- The front end of a plug-in tap-off box needs something that straddles the trunking, takes the branch cable's side pull and gives the fitter a grip.
- Datum: middle of the box's underside; x across, z away from the trunking, mm.
- Trunking: 167 wide, from z −1.5 to −60.5. Its sides may be loaded only on the 13 high bands along their edges. Play: under 1 a side.
- The plug's guide blades reach z −52.5 and enter slots at z −6.8. The box must be centred across the trunking before they arrive.
- Behind: a flat steel wall, 202 x 84, with M32 gland entries at x ±71.5, z 24, and 6 mm hook shafts at x ±93, z 7, in bores of 6.2.
- Above: the lid's rim, down to z 73.5.
- Loads: 150 N sideways, all at this end; about 70 N by hand to unplug.
- 10,000 a year, indoors.

Two legs do the guiding. Their inner edges stand at x ±84.25, which leaves 0.75 mm a side, and a 2 mm radius at each tip leads them on. They reach z −53.5 and the blades' slots lie deeper, so the box is centred first.

The side pull bends a leg in its own plane, where it is 15.75 mm deep. With the push at the far edge of the upper band, the root beside the shaft hole sees 150 N x 19.5 mm / 55 mm³ = 53 MPa. Sheet of 1.5 mm S355 carries that easily. The plate is stamped, spot-welded to the wall and then powder-coated.

The top edge is folded outward into a lip 170 mm wide that stands 5.5 mm off the plate, so fingertips can pull from underneath. It lies 11 mm below the lid's rim.

The shaft holes are 6.6 mm, wider than the wall's 6.2, so the wall alone guides the shafts. Two 32.5 mm holes leave the gland entries free.

CAD program (build123d, mm):

```python
"""Guide plate. y = 0 is its back, on the wall's outside face, 113 in front of the middle of the box; the lip points to -y."""

import math
from build123d import *

HOUSING_W = 167
END_KNOCKOUT_X, END_KNOCKOUT_Z, END_KNOCKOUT_D = 71.5, 24, 32.5  # gland holes M32
PLATE_W, PLATE_T, PLATE_TOP, PLATE_EDGE, PLATE_SHOULDER = 200, 1.5, 62.5, 5, 50
GRIP_W, GRIP_DEPTH, GRIP_R = 170, 7, 3.5
LEG_X = HOUSING_W / 2 + 0.75
LEG_BOTTOM = -53.5
LEG_LEAD = 2
SHAFT_X = 93
SHAFT_Z = 7
SHAFT_CLEAR = 6.6


def both_sides(x, y=0):
    return [(-x, y), (x, y)]


def rounds(plane, circles, depth, mode=Mode.SUBTRACT, both=False):
    """Holes or pegs (u, v, diameter) on a plane."""
    with BuildSketch(plane) as plan:
        for u, v, d in circles:
            with Locations((u, v)):
                Circle(d / 2)
    extrude(plan.sketch, depth, both=both, mode=mode)


def outline(plane, points):
    """A flat outline; a third number rounds that corner."""
    if sum(a[0] * b[1] - b[0] * a[1] for a, b in zip(points, [*points[1:], points[0]])) < 0:
        points = points[::-1]
    with BuildSketch(plane) as blank:
        Polygon(*[p[:2] for p in points], align=None)
        for p in points:
            if len(p) == 3:
                fillet(blank.vertices().sort_by_distance((p[0], p[1], 0))[0], p[2])
    return blank.sketch


def folded(plane, points, t, r):
    """The section of a sheet t thick along a middle line, with inside radius r at each bend that has no third number."""
    line = [Vector(*p[:2]) for p in points]
    radii = [(*p, r)[2] for p in points[1:-1]]
    ways = [(b - a).normalized() for a, b in zip(line, line[1:])]
    left = [Vector(-w.Y, w.X) for w in ways]
    with BuildSketch(plane) as section:
        with BuildLine():
            for side in (t / 2, -t / 2):
                at = line[0] + left[0] * side
                for k, corner in enumerate(line[1:-1]):
                    turn = math.atan2(ways[k].cross(ways[k + 1]).Z, ways[k].dot(ways[k + 1]))
                    setback = (radii[k] + t / 2) * math.tan(abs(turn) / 2)
                    start = corner - ways[k] * setback + left[k] * side
                    Line(at, start)
                    at = corner + ways[k + 1] * setback + left[k + 1] * side
                    TangentArc(start, at, tangent=ways[k])
                Line(at, line[-1] + left[-1] * side)
            for end in (0, -1):
                Line(line[end] + left[end] * t / 2, line[end] - left[end] * t / 2)
        make_face()
    face = section.sketch.face()
    return face if face.normal_at().dot(plane.z_dir) > 0 else -face


def mirrored(half):
    return [(-p[0], *p[1:]) for p in reversed(half)] + list(half)


END_KNOCKOUTS = [(x, z, END_KNOCKOUT_D) for x, z in both_sides(END_KNOCKOUT_X, END_KNOCKOUT_Z)]


def shaft_holes(d):
    return [(x, z, d) for x, z in both_sides(SHAFT_X, SHAFT_Z)]


t, edge, neck = PLATE_T, PLATE_W / 2, PLATE_TOP - 2.5 * PLATE_T
half = [(LEG_X, PLATE_EDGE, 1.5), (LEG_X, LEG_BOTTOM, LEG_LEAD), (edge, LEG_BOTTOM, 1), (edge, PLATE_SHOULDER), (GRIP_W / 2 + 2, neck)]
with BuildPart() as plate:
    extrude(outline(Plane.XZ, mirrored(half)), t)
    extrude(folded(Plane.YZ, [(-t / 2, neck), (-t / 2, PLATE_TOP - t / 2), (-GRIP_DEPTH, PLATE_TOP - t / 2)], t, t), GRIP_W / 2, both=True)
    fillet(plate.edges().filter_by(Axis.Z).group_by(Axis.Y)[0], GRIP_R)
    rounds(Plane.XZ, END_KNOCKOUTS + shaft_holes(SHAFT_CLEAR), t)

result = plate.part
```
